Warm air leaves an instrument through slots in its flat lid, under a small hood that is open to the rear. Liquid spilled on the lid could run in through that mouth and drop onto mains parts. Something must stop it.

- The mouth is 39.6 mm wide between the hood's side walls and 19.8 mm high from lid to roof.
- Lid and hood are 1.2 mm stainless 304, joined first and painted afterwards.
- A film or puddle up to 5 mm deep must stay out, with no leak at the foot or the ends.
- At least 450 mm² of the mouth must stay open for air.
- No load beyond wiping by hand.
- 400 a year.

A low dam across the mouth is enough. It is 6 mm high, 1 mm above the deepest puddle, and leaves 13.8 x 39.6 = 546 mm² for air. At 10 mm high it would leave only 388 mm², too little.

The piece is a plain strip 39.6 mm long, laser-cut from the same 1.2 mm stainless 304 as its neighbours. With equal thickness and alloy, thin seams weld evenly. It fills the full width between the hood's walls, so a continuous weld can close the foot and both ends; spot welds would leave gaps for liquid. Paint then covers all three pieces together. It needs no bend and no hole.

The part in CadQuery (millimetres):

```python
"""Hood sill. Welded tight to lid and hood, it keeps a spill from the vents."""

import cadquery as cq

DEPTH = 360
COVER = 1.2
LID_Z = 241
HOOD_X = (-136, -94)
SILL_H = 6

sill = cq.Workplane("XY", origin=(HOOD_X[0] + COVER, DEPTH - 3 * COVER, LID_Z)).box(
    HOOD_X[1] - HOOD_X[0] - 2 * COVER, COVER, SILL_H, centered=False
)

result = sill
```
